On the 12 mm h6 journal of a ball screw, a locknut clamps the inner rings of two thrust bearings, and this part carries the clamping force from nut to ring. Measured from the bearing's face, a fixed cover ends 6.9 mm out and the journal's M12 x 1 thread begins 5 mm out. A lip seal made for a 16 mm shaft runs on the part inside the cover, in dust, usually at 1,000 rpm. The inner ring's shoulder is about 17 mm across. Screw thrust adds up to 3,500 N to the clamping. One is needed for each of 1,000 slides a year.

The length does two jobs. At 7.5 mm the sleeve stands 0.6 mm proud of the cover, so the turning nut cannot rub on it. It also covers the first 2.5 mm of thread, so the nut clamps before it runs out of thread.

The outside is 16 mm to suit the seal, which also keeps it inside the inner ring's shoulder and away from the outer ring. The 12.02 mm bore slides over the journal with little room to sit off centre.

A seal lip with dust under it wears a groove in soft steel, so the sleeve is 100Cr6, turned, hardened and ground. Ground end faces keep the clamped rings square. With 0.3 mm chamfers the faces have 61 mm² left, and the thrust adds 3,500 / 61 = 57 MPa.

The model, in CadQuery:

```python
"""Outer sleeve."""

import cadquery as cq

SMALL_EDGE = 0.3
LIP_SEAL = (16, 22, 3)
SLEEVE_BORE = 12.02
OUTER_SLEEVE_L = 7.5
length = OUTER_SLEEVE_L

result = (
    cq.Workplane("XY")
    .circle(LIP_SEAL[0] / 2)
    .circle(SLEEVE_BORE / 2)
    .extrude(length)
    .edges("%CIRCLE")
    .chamfer(SMALL_EDGE)
)
```
